Design the pinion of a servo's first compound gear, which turns at up to 4,400 rpm on a fixed, greased pin 1.99 mm across. Heights are from the gear deck: a brass thrust face lies at z 0.15; a hardened steel wheel with a 3.0 mm bore must turn with the pinion at z 0.17 to 0.87; and the pinion drives a 40-tooth wheel, module 0.3, 20°, profile shift -0.75, at z 1.25 to 2.10 and 7.5 mm away. At z 2.45 a slower gear on the same pin begins, with a bronze bush 3.01 mm across at its centre and steel teeth outside that, and it may rest on this part. Stall puts 0.046 N m through it. We build 20,000 servos a year, with one in each.

The centres give 2 x 7.5 / 0.3 - 40 = 10 teeth, and the wheel's shift asks for +0.75 here. That shift also thickens the root to 2.70 mm, leaving a 0.34 mm wall round the bore.

The wheel's 3.0 mm bore is wider than those roots, so its seat can't stay a smooth cylinder: the hob cuts right through it. The remaining stubs, ground to 3.016 mm, grip the wheel's 3.0 mm bore like a knurl, and the ends of the full teeth are its stop.

The bore is 2.02 mm. This gear is fast, and its play is divided by the later stages before it reaches the arm, so 0.03 mm on the pin is affordable.

A plain collar, 2.65 mm across and 0.15 mm high, ends the part at z 2.43. It is smaller than the tooth roots, so the hob passes over it, and smaller than the bronze bush, so steel teeth never rub on it. The material is 16MnCr5, turned, reamed, hobbed and case-hardened.

CAD program (build123d, mm):

```python
"""First pinion. The teeth run on through the seat, where their stubs grip the wheel like a knurl; it stops against the ends of the full teeth.
The part is drawn from its lower end, which lies 0.17 above the gear deck; the heights in WHEEL_Z are from the deck."""

import math
from collections import namedtuple
from build123d import *

MESHES = [(0.3, 20, 7.2, 0.04, (7, 0.6, 2.95), (41, -0.6, 12.54)),
          (0.3, 20, 7.5, 0.04, (10, 0.75, 3.95), (40, -0.75, 12.15)),
          (0.3, 25, 7.5, 0.03, (10, 0.55, 3.84), (40, -0.55, 12.27)),
          (0.5, 25, 9.2, 0.02, (12, 0.3, 7.3), (26, -0.85, 12.9))]
HOB_DEPTH, HOB_TIP_R = 1.25, 0.38  # in modules
Gear = namedtuple("Gear", "module angle teeth shift tip thinning")
PINIONS = [Gear(module, angle, *pinion, 0) for module, angle, _, _, pinion, _ in MESHES]
END_PLAY = 0.02
EDGE = 0.1
BORE, PIN_PLAY, FAST_PLAY = 2, 0.01, 0.03  # the reamed bores; the play of ground pins and journals in them, and of the fast first pinion
PIN_D = BORE - PIN_PLAY
SEAT_PRESS = 0.016
WHEEL_FACE = [0.7, 0.85, 2.2, 2.5]
BUSH_FLANGE = 0.15
WHEEL_Z = [BUSH_FLANGE + END_PLAY, 1.25, 5.35, 2.45]  # wheels that overlap are 0.35 or more apart
SEAT_D = 3
FIRST_L, FIRST_COLLAR_D, FIRST_COLLAR = WHEEL_Z[3] - END_PLAY - WHEEL_Z[0], 2.65, 0.15  # the third bush runs on the first pinion's plain collar


def polar(r, angle, x=0):
    return x + r * math.cos(math.radians(angle)), r * math.sin(math.radians(angle))


def tooth_gaps(gear, z):
    """What a hob takes out of the blank, at the height z: involute flanks, and the fillets that its rounded tips leave. A tooth stays on +x."""
    module, alpha = gear.module, math.radians(gear.angle)
    pitch, gap = module * gear.teeth / 2, module * (math.pi / 2 - 2 * gear.shift * math.tan(alpha)) + gear.thinning
    base, depth = pitch * math.cos(alpha), (HOB_DEPTH - gear.shift) * module
    hob_tip = gap / 2 - depth * math.tan(alpha)  # half its width
    corner = math.cos(alpha) / (1 - math.sin(alpha))
    round_r = min(HOB_TIP_R * module, hob_tip * corner)

    def fillet_point(slope):
        lead = (depth - round_r) / math.tan(slope)
        across, out = lead + round_r * math.cos(slope), pitch - depth + round_r * (1 - math.sin(slope))
        return math.hypot(across, out), (hob_tip - round_r / corner - lead) / pitch + math.atan2(across, out)

    def flank_point(roll):
        return base * math.hypot(1, roll), gap / (2 * pitch) - math.tan(alpha) + alpha + roll - math.atan(roll)

    root = [(pitch - depth, 0), fillet_point(math.pi / 4), fillet_point(alpha)]
    first, last = (math.sqrt((r / base) ** 2 - 1) for r in (root[-1][0], gear.tip / 2 + 0.02))
    flank = [root[-1]] + [flank_point(first + (last - first) * k / 6) for k in range(1, 7)]
    with BuildSketch(mode=Mode.PRIVATE) as one:
        with BuildLine():
            for side in (-1, 1):
                ThreePointArc([polar(r, side * math.degrees(angle)) for r, angle in root])
                Spline([polar(r, side * math.degrees(angle)) for r, angle in flank])
            ThreePointArc([polar(flank[-1][0], side * math.degrees(flank[-1][1])) for side in (-1, 0, 1)])
        make_face()
    with BuildSketch(Plane.XY.offset(z), mode=Mode.PRIVATE) as gaps:
        with PolarLocations(0, gear.teeth, 180 / gear.teeth):
            add(one.sketch)
    return gaps.sketch


def section(points):
    """A half section (radius, height) to be revolved about z."""
    with BuildSketch(Plane.XZ, mode=Mode.PRIVATE) as half:
        with BuildLine():
            Polyline(points, close=True)
        make_face()
    return half.sketch


seat, tip, collar, top = (SEAT_D + SEAT_PRESS) / 2, PINIONS[1].tip / 2, FIRST_COLLAR_D / 2, FIRST_L - FIRST_COLLAR
with BuildPart() as gear:
    revolve(section([(0, 0), (seat - EDGE, 0), (seat, EDGE), (seat, WHEEL_FACE[0]), (tip, WHEEL_FACE[0]), (tip, top - EDGE), (tip - EDGE, top),
                     (collar, top), (collar, FIRST_L), (0, FIRST_L)]), Axis.Z)
    with Locations(Rot(X=180)):
        CounterSinkHole((PIN_D + FAST_PLAY) / 2, (PIN_D + FAST_PLAY) / 2 + EDGE, FIRST_L, 90)
    extrude(tooth_gaps(PINIONS[1], 0), amount=top, mode=Mode.SUBTRACT)

result = gear.part
```
